The face of a 1U drawer holds up to 24 LC duplex adapters in one row, each needing an opening of 13.0 to 13.4 by 9.4 to 9.7 mm and two ST2.2 screws 18 mm apart under a 22 × 9.3 mm flange, with a 45 N pull on a cord 3.1 mm off its centre. From the panel's centre line, middle height and the front face of its ears, the case is 420 mm wide over the outside of its sides, its top starts 13.5 mm back and its floor 28 mm back, and the drawer offers M3 threads 199.5 mm out and 14 mm up, 3.7 mm back, and a floor 19.8 mm below with open slots 173 mm out ending 19.5 mm back. At each end a latch with a hollow body 18 × 14 mm, open at its inner end, slides 4 mm, its outer end resting 201 mm out, against a coil spring of 3.5 mm bore that needs a seat; 4,000 a year.

Everything here is a hole in one sheet, so it is turret-punched from 1.2 mm DC01, folded and powder coated. The plate is 418 × 42 mm, 1 mm short of the outside of the case's sides at each end.

Upright adapters at a 14.2 mm pitch fill 341 mm and leave both ends to the latches. Cutouts are 9.6 × 13.4 mm before coating, which takes about 0.14 mm off each. The cord's pull puts 45 × 12.1 / 18 ≈ 30 N on the nearer screw, in a 1.7 mm pilot hole.

Each latch window is 22 × 14.4 mm, the 18 mm body plus its 4 mm travel. A tongue of 4.4 × 2.6 mm left standing in it fits inside the spring, so no separate seat is needed.

The upper edge folds back 10.5 mm and stiffens the plate. The lower one folds back 25 mm, under the drawer's floor, where two hidden M4 studs hold it. Each stops 0.5 mm short of the case.

The part in FreeCAD (millimetres):

```python
"""Front plate."""

import FreeCAD as App
import Part
from FreeCAD import Vector

T = 1.2
M4 = 4
M3_CLEAR = 3.4
BASE_Y = 28
PLATE_W, PLATE_H, PLATE_Y, PLATE_LIP = 418, 42, 2.5, 10.5
PORTS = 24
PORT_PITCH = 14.2
CUT_W, CUT_H, FLANGE_HOLES, PILOT_D = 9.6, 13.4, 18, 1.7  # SC simplex footprint, for ST2.2 tapping screws
SCREW_X, SCREW_Z = 199.5, 14
FOOT_X, FOOT_Y, FOOT_END = (-173, 173), 19.5, BASE_Y - 0.5  # clinch studs in the lower lip, behind the upper one
WINDOW_X, WINDOW_L, WINDOW_H = 201, 22, 14.4  # the latch's window: outer end, length, height
PEG_L, PEG_W = 4.4, 2.6  # tongue in that window, which carries the spring


def front_box(x, z, length, height):
    """A box through the upright sheet, centred on x and z."""
    return Part.makeBox(length, T, height, Vector(x - length / 2, PLATE_Y, z - height / 2))


def front_hole(x, z, diameter):
    """A round hole through the upright sheet."""
    return Part.makeCylinder(diameter / 2, T, Vector(x, PLATE_Y, z), Vector(0, 1, 0))


def long_edges(shape, y):
    """The edges at y that run the full width of the plate."""
    return [
        e for e in shape.Edges
        if e.Length > PLATE_W - 0.01 and all(abs(v.Y - y) < 1e-4 for v in e.Vertexes)
    ]


z = PLATE_H / 2
profile = [
    (PLATE_Y + PLATE_LIP, z),
    (PLATE_Y, z),
    (PLATE_Y, -z),
    (FOOT_END, -z),
    (FOOT_END, -z + T),
    (PLATE_Y + T, -z + T),
    (PLATE_Y + T, z - T),
    (PLATE_Y + PLATE_LIP, z - T),
]
points = [Vector(-PLATE_W / 2, py, pz) for py, pz in profile]
plate = Part.Face(Part.makePolygon(points + points[:1])).extrude(Vector(PLATE_W, 0, 0))
# bends: inner radius T, outer radius 2 T
plate = plate.makeFillet(T, long_edges(plate, PLATE_Y + T))
plate = plate.makeFillet(2 * T, long_edges(plate, PLATE_Y))

window_x = WINDOW_X - WINDOW_L / 2
peg_x = WINDOW_X - WINDOW_L + PEG_L / 2
windows = [
    front_box(side * window_x, 0, WINDOW_L, WINDOW_H).cut(front_box(side * peg_x, 0, PEG_L, PEG_W))
    for side in (-1, 1)
]
screws = [front_hole(x, SCREW_Z, M3_CLEAR) for x in (-SCREW_X, SCREW_X)]
port_x = [(i - (PORTS - 1) / 2) * PORT_PITCH for i in range(PORTS)]
ports = [front_box(x, 0, CUT_W, CUT_H) for x in port_x]
pilots = [
    front_hole(x, side * FLANGE_HOLES / 2, PILOT_D)
    for x in port_x
    for side in (-1, 1)
]
feet = [Part.makeCylinder(M4 / 2, T, Vector(x, FOOT_Y, -z)) for x in FOOT_X]

result = plate.cut(windows + screws + ports + pilots + feet)
Part.show(result)
```
